This part stores energy at 390 V so that a power supply can go on drawing 580 W through a 16 ms mains gap, ending no lower than 330 V. It stands on a circuit board under a cover film 34 mm above it; from the midpoint between its two lead holes, which are 10 mm apart and 1.5 mm wide, an insulating side film is 15.8 mm to the left and an upright card 17.4 mm to the right, with a row of pins 4.4 mm high starting 12.1 mm to the right. The air around it may be well over 40 °C, and 30,000 are needed a year.

The gap needs 580 × 0.016 = 9.3 J, and between 390 and 330 V that takes 430 µF. I choose a 470 µF, 450 V aluminium electrolytic rated for 105 °C. At its nominal value it lasts 17.5 ms. One that is 20% low lasts only 14 ms, so parts under 430 µF miss the target. The usual tolerance of 20% is therefore too wide: the order sets a minimum of 430 µF, which is 8.5% under nominal and just lasts the 16 ms. The maker has to wind or sort the parts to suit, so they cost a little more than stock ones. The model's opening note states this minimum.

The can is 30 mm in diameter and 45 mm long. Upright it would hit the cover film, so it lies on its side, which leaves 4 mm above it. It also just fits between the side film and the card, and its round underside leaves room for the pin row.

Both leads leave one end at mid-height and are bent down into the board 3.5 mm beyond the can. They are 1.2 mm thick and cannot hold a can this heavy against shocks alone, so the body needs bonding to the board.

CAD program (CadQuery, mm):

```python
"""Bulk capacitor, 470 uF 450 V, ordered with a minimum of 430 uF. The origin lies on the board under the can's middle, 26 mm from the midpoint between the lead holes."""

import cadquery as cq

BOARD_T = 1.6
LEAD_END = -BOARD_T - 1.2
LEADS = (1.2, [(-5, 26), (5, 26)])  # lead diameter, and where its leads meet the board

can = cq.Workplane("XZ", origin=(0, 0, 15)).cylinder(45, 15).edges("%CIRCLE").fillet(1)

# Leads that rise through the board, and go on into the body
d, pins = LEADS
for x, y in pins:
    path = (
        cq.Workplane("YZ", origin=(x, 0, 0))
        .moveTo(y, LEAD_END)
        .lineTo(y, 15 - d)
        .tangentArcPoint((y - d, 15), relative=False)
        .lineTo(20, 15)
    )
    lead = cq.Workplane("XY", origin=(x, y, LEAD_END)).circle(d / 2).sweep(path)
    can = can.union(lead)

result = can
```
